Steady video is the point of this drone, and its rotors shake the frame at about 333 Hz in the hover. Four identical mounts carry the camera and its housing, about 12 g together.

Heights from the top plate:
- The housing's ears start at 4.3 mm, with a 3.9 mm hole 1.4 deep, then a 5.2 mm pocket.
- A screw with a 2 mm plain shoulder stands through each mount, its 4.3 mm head at 6.8. It may catch the housing in a crash, but must not touch it in flight.
- Natural frequency: below 200 Hz in every direction.
- The mount stays on screw and ear without glue.
- 0 to 40 °C.
- 40,000 a year.

Twelve grams on four mounts is very little, and a solid rubber post would be stiff under so light a load. I make a hollow silicone ball instead, 6.2 mm across with a 0.55 mm wall. It is pressed round a core pin and stripped off it. I estimate 129 Hz upright and 67 Hz across, to be tested.

The ball is 4.3 mm tall and fills the space between plate and ear. Its sole is 0.7 mm thick with a 1.8 mm bore, which stretches over the 2 mm shoulder and grips it.

Above, a 3.9 mm neck fits the ear's hole and a 5 mm flange, pulled through it, holds the ear. The neck's bore is 2.9 mm, so it floats 0.45 mm clear of the shoulder. The flange ends at 6.3 mm, 0.5 below the screw's head. In flight only the thin ball carries the camera; in a crash these gaps close and the screw takes the load.

CAD program (CadQuery, mm):

```python
"""Damping ball."""

import cadquery as cq

PLATE_TOP = 30  # this and EAR_Z are heights over the drone's underside; the ball is drawn with the plate's top at z = 0
EAR_Z = 34.3
EAR_T = 2.9
EAR_POCKET = 1.5
BALL_D, BALL_FOOT_D, BALL_TOP_D = 6.2, 3.8, 4.8
NECK_D, NECK_BORE, FLANGE_D, FLANGE_T, BALL_WALL, BALL_BORE, BALL_SOLE = 3.9, 2.9, 5, 0.6, 0.55, 1.8, 0.7
BALL_H, NECK_H = EAR_Z - PLATE_TOP, EAR_T - EAR_POCKET

neck_top = BALL_H + NECK_H
ball = (
    cq.Workplane("XZ")
    .moveTo(BALL_FOOT_D / 2, 0)
    .threePointArc((BALL_D / 2, BALL_H / 2), (BALL_TOP_D / 2, BALL_H))
    .lineTo(NECK_D / 2, BALL_H)
    .lineTo(NECK_D / 2, neck_top)
    .lineTo(FLANGE_D / 2, neck_top)
    .lineTo(FLANGE_D / 2, neck_top + FLANGE_T)
    .lineTo(NECK_BORE / 2, neck_top + FLANGE_T)
    .lineTo(NECK_BORE / 2, BALL_H - 0.1)
    .threePointArc((BALL_D / 2 - BALL_WALL, BALL_H / 2), (BALL_FOOT_D / 2 - 0.1, BALL_SOLE))
    .lineTo(BALL_BORE / 2, BALL_SOLE)
    .lineTo(BALL_BORE / 2, 0)
    .close()
    .revolve(360, (0, 0, 0), (0, 1, 0))
)

result = ball
```
